On the left side of a bench machine for exposing wafers, a lever swings through 180° to raise the wafer. The operator needs something to hold at its end, 50 mm from the lever's axis and standing out parallel to it. The lever is stainless steel, 10 mm thick and 12 mm wide with a round end, and has an M6 thread right through. Its back runs 0.2 mm from a painted wall, so nothing may come through. Normal use takes a few newtons, but a careless hand may push 50 N sideways at the outer end. The machine stands in a clean room and is wiped with solvent; 100 are needed a year.

Two or three fingers turn this lever, so a short knob is enough: 24 mm long, growing from 10 mm at the lever to 13 mm outside, so that fingers don't slide off. The 10 mm shoulder stays within the lever's 12 mm width.

An M6 stud is turned in one piece with the knob. It is 9 mm long and so ends 1 mm short of the lever's back. The relief under the shoulder, 4.6 mm across, lets the shoulder seat flat, and it is the weakest section. With 50 N at the end, 26 mm from the first thread, the stress is 1,300 N mm / 9.56 mm³ = 136 MPa, about half the yield of 6061-T6.

Aluminium therefore suffices. It turns quickly, and black anodising stands the wiping. Thread and knob come from one set-up, and the outer edge is rounded by 2 mm for the hand.

The model, in CadQuery:

```python
"""Lever handle."""

import math
import cadquery as cq

PITCH = {2: 0.4, 3: 0.5, 4: 0.7, 5: 0.8, 6: 1, 8: 1.25, 10: 1.5}


def turned(*profile):
    """A profile of (diameter, z), revolved about Z."""
    return (
        cq.Workplane("XZ")
        .polyline([(d / 2, z) for d, z in profile])
        .close()
        .revolve(360, (0, 0, 0), (0, 1, 0))
    )


def stud(d, pitch, tip, shoulder):
    """The profile of a male thread, from its chamfered tip to the relief under its shoulder."""
    step, root = math.copysign(pitch, shoulder - tip), d - 1.4 * pitch
    return [(root, tip), (d, tip + 0.7 * step), (d, shoulder - 2 * step), (root, shoulder - 2 * step), (root, shoulder)]


handle = turned((0, -9), *stud(6, PITCH[6], -9, 0), (10, 0), (13, 24), (0, 24))
handle = handle.faces(">Z").edges().fillet(2)

result = handle
```
